The owner lifts this bin out of a robot vacuum, and should see how full it is. It must hold 0.7 L beside the filter and 0.03 L of cover recesses.

Datum: floor under the robot's centre; x right, y forward, mm.

- Well: x ±104.2, y −78.6 to 5.2, floor z 13, rear left corner cut off by 16. These are sizes at the floor; the walls lean out by 0.6° up to the rim at z 70. The rim has a notch 21 wide for each hinge, back to y −82 and down to z 65. Two ribs on the front wall, at x ±88, stand 0.1 off the bin and hold it against the filter's gasket.
- Front: a soft seal round a 60 wide nozzle, z 20 to 35, rubs on the bin as it lifts out. Its lip stands 3.4 to 4.4 outside the nozzle and, unpressed, reaches y 2.7. The seal swings about y 70, z 23: it can sink 2.5 or rise 6.2, and as it rises its top edge tilts away.
- Inlet flap: rubber, 64 × 22 × 0.5, glued inside the front wall above z 36.5. It hangs down to z 20.5, the air lifts it, and it keeps the dust in.
- Rear: filter insert 99.8 × 35.8, centred at z 40, 11.5 deep inside; its flange and gasket fill 4 mm to the well.
- Cover: underside z 73, on a 2 mm gasket. Hinge pins 2 × 18 at x ±70, y −78.5, z 71.7, fixed in knuckles 11.6 wide. Its front latch has an eye 16.6 wide, z 59.4 to 63.5.

Suction 3,000 Pa. 50,000 a year.

Clear polycarbonate shows the dust and survives a fall. The bin is injection moulded, open at the top, with 1.6 mm walls and 0.6° of draft.

It fills the well with 0.8 mm of play on each side, and its rim at z 71.7 squeezes the cover's gasket to 1.3 mm. Inside, 204 × 75 × 57 mm make 0.87 L, less about 0.07 L for filter and recesses. A 14 mm cut on the rear left corner lets it in one way only.

The inlet is 58 mm wide, from z 24.5 to z 35, so the seal surrounds it over its whole travel. Above it a ramp, 74 mm wide and 1.4 mm high, follows the seal's top edge as that tilts away. A 1.4 mm chamfer round the floor leads the bin past the seal.

The seal still leaks toward both ends of its travel. In the last 0.3 mm of its fall, as over a hollow in the floor, its lower edge slips onto that chamfer and leaves a gap of about 0.3 mm. From a rise of about 2.5 mm on, its sides tilt off the bin below the ramp: at full rise they end at y 3.95 where the ramp begins, and the bin at y 3.28, a gap of 0.7 mm. The seal must reach 0.8 mm further, to y 1.9, which closes both gaps; the chamfer, whose foot is at y 1.6, still leads the bin past it. It then presses harder on the bin, so try whether it still sinks by its own weight.

The rear opening is 100 × 36 mm. A 16 mm barb in front takes the latch, and two pairs of lugs with 2.15 mm holes carry the hinge pins. Slides form inlet, ramp, barb, filter opening and lug holes.

CAD program (OpenSCAD, mm):

```openscad
// Dust bin.

$fn = 96;
eps = 0.01;

THIN = 1.6;
DRAFT = 0.6;
SIDES = [1, -1];  // right, left
FLOOR = 13;

GEAR_PIN_L = 18;
GEAR_BORE = 2.15;
NOZZLE_W = 60;
BIN_X = 103.4;
BIN_Y = [-74.6, 3];
BIN_TOP = 71.7;
BIN_KEY = 14;
BIN_R = 5.4;
BIN_LEAD = 1.4;
BIN_CATCH_W = 16;
BIN_CATCH_Z = [59.5, 63];
BIN_HINGE_X = 70;
BIN_HINGE_BACK = 3.3;
KNUCKLE_R = 2.6;
KNUCKLE_W = 11.6;
INLET_Z = [24.5, 35];
LAND_W = 74;
LAND_Z = [39.5, 45.5, 48.5];  // a ramp above the inlet follows the seal's top edge as the seal rises: foot, crest and end
LAND_H = 1.4;
FILTER_SIZE = [100, 36];
FILTER_Z = 40;

function lean_over(height) = height * tan(DRAFT);

BIN_REAR = BIN_Y[0] - lean_over(BIN_TOP - FLOOR);  // at the rim
BIN_FRONT = BIN_Y[1] + lean_over(BIN_TOP - FLOOR);
BIN_HINGE = [BIN_REAR - BIN_HINGE_BACK, BIN_TOP];

// A point of the bin's front wall, seen from the side.
function bin_face(z, out = 0) = [BIN_Y[1] + lean_over(z - FLOOR) + out, z];

module rounded_rect(size, r) {
    offset(r) square([size[0] - 2 * r, size[1] - 2 * r], center = true);
}

// Outlines in (y, z), drawn along x, centred.
module across(width) {
    rotate([90, 0, 90]) linear_extrude(height = width, center = true) children();
}

// Outlines in (x, z), drawn from y0 towards the rear.
module from_rear(y0, depth) {
    translate([0, y0, 0]) rotate([90, 0, 0]) linear_extrude(height = depth) children();
}

// A rounded rectangle with its rear left corner cut off: the hull of what stands at its corners' centres.
module keyed() {
    x = BIN_X - BIN_R;
    rear = BIN_Y[0] + BIN_R;
    front = BIN_Y[1] - BIN_R;
    cut = BIN_KEY - BIN_R * (2 - sqrt(2));
    hull()
        for (p = [[x, rear], [x, front], [-x, front], [-x, rear + cut], [cut - x, rear]])
            translate(p) children();
}

module bin_outside() {
    lead = BIN_LEAD * cos(DRAFT);
    keyed() {
        // leads it past the seal
        translate([0, 0, FLOOR])
            cylinder(h = lead, r1 = BIN_R - BIN_LEAD, r2 = BIN_R + lean_over(lead));
        translate([0, 0, FLOOR + lead])
            cylinder(h = BIN_TOP - FLOOR - lead,
                     r1 = BIN_R + lean_over(lead), r2 = BIN_R + lean_over(BIN_TOP - FLOOR));
    }
}

module bin_inside() {
    height = BIN_TOP - FLOOR - THIN + eps;
    keyed()
        translate([0, 0, FLOOR + THIN])
            cylinder(h = height,
                     r1 = BIN_R - THIN + lean_over(THIN), r2 = BIN_R - THIN + lean_over(THIN + height));
}

module bin_inlet() {
    translate([0, (INLET_Z[0] + INLET_Z[1]) / 2])
        rounded_rect([NOZZLE_W - 2, INLET_Z[1] - INLET_Z[0]], 3);
}

module barb() {
    low = BIN_CATCH_Z[0];
    high = BIN_CATCH_Z[1];
    across(BIN_CATCH_W)
        polygon([[BIN_FRONT - 0.5, low], [BIN_FRONT + 1, low],
                 [BIN_FRONT + 1, low + 0.6], [BIN_FRONT - 0.5, high]]);
}

module land() {
    foot = LAND_Z[0];
    crest = LAND_Z[1];
    top = LAND_Z[2];
    across(LAND_W)
        polygon([bin_face(foot, -THIN / 2), bin_face(foot), bin_face(crest, LAND_H),
                 bin_face(top), bin_face(top, -THIN / 2)]);
}

// A pair on the bin for each knuckle of the cover, widest at the rim.
module hinge_lugs() {
    r = KNUCKLE_R;
    wall = BIN_HINGE_BACK + 0.6;
    width = (GEAR_PIN_L - KNUCKLE_W) / 2 - 0.2;
    up = 5;
    down = 12;
    half = width / 2;
    half_up = half - lean_over(up);
    half_down = half - lean_over(down);
    intersection() {
        across(2 * BIN_X)
            translate(BIN_HINGE) {
                circle(r);
                polygon([[0, 0], [0, -r], [wall, -r - 0.8], [wall, 0]]);
            }
        from_rear(BIN_HINGE[0] + 5, 10)
            for (side = SIDES, way = SIDES)
                translate([side * (BIN_HINGE_X + way * (GEAR_PIN_L - width) / 2), BIN_TOP])
                    polygon([[-half_down, -down], [half_down, -down], [half, 0],
                             [half_up, up], [-half_up, up], [-half, 0]]);
    }
}

difference() {
    union() {
        difference() {
            bin_outside();
            bin_inside();
            from_rear(10, 15) bin_inlet();
            from_rear(-65, 20) translate([0, FILTER_Z]) rounded_rect(FILTER_SIZE, 4);
        }
        barb();
        land();
        hinge_lugs();
    }
    across(2 * BIN_X) translate(BIN_HINGE) circle(d = GEAR_BORE);
}
```
